- Closes the pocket behind a strong magnet in a toy dog's muzzle. A child must never get the magnet out, even after drops.
- Magnet: 8 mm across, 3 thick, resting on a shoulder at its front.
- Pocket: round, 2 mm deep from its mouth to the magnet's back; 8.2 across at the mouth and 8.16 at the magnet. The tube round it is 10.5 across outside and ends flat at the mouth.
- The toy bone outside pulls the magnet forward, away from this part. Only knocks, or a bone held the wrong way round, push back on it.
- Never opened again. 100,000 a year.

The magnet is pulled away from the cap in use, so the cap only has to resist knocks and stay put for good. ABS suits that: it can be cemented to an ABS pocket and costs next to nothing as a small moulding.

It is a plug on a disc. The plug is 8.0 across and 2 long, so at nominal sizes it just reaches the magnet's back. It has about 0.1 a side in the pocket for cement, and a 0.3 chamfer to find the hole. The disc, 10.4 across and 1.2 thick, lies on the end of the tube, sets the depth and adds a second cemented face. Magnets vary by about 0.1 in thickness: a thin one can still rattle by that much, and a thick one holds the disc 0.1 off the tube. So the cement must be a bodied one, which fills 0.1 there and round the plug; thin solvent doesn't.

The plug is hollow, with a 5.4 bore. That leaves a 1.3 wall, close to the disc's 1.2, so the part cools far more evenly than with a solid plug. Where the wall meets the disc it is still about 1.55 thick, and a faint ring may sink into the disc's back; that is hidden inside the muzzle and does no harm. The cap is round, so it can go in at any angle.

The model, in CadQuery:

```python
"""Magnet cap."""

import math
import cadquery as cq

DRAFT = 0.6
MAGNET_D = 8

cap = (
    cq.Workplane("XY")
    .circle((MAGNET_D + 2.4) / 2)
    .extrude(-1.2)
    .union(cq.Workplane("XY").circle(MAGNET_D / 2).extrude(2))
    .faces(">Z")
    .edges()
    .chamfer(0.3)
)

# The hole grows by the draft toward its open end
hole_r = (MAGNET_D - 2.6) / 2
hole = cq.Solid.makeCone(hole_r, hole_r + 2 * math.tan(math.radians(DRAFT)), 2)

result = cap.cut(cq.Workplane(obj=hole))
```
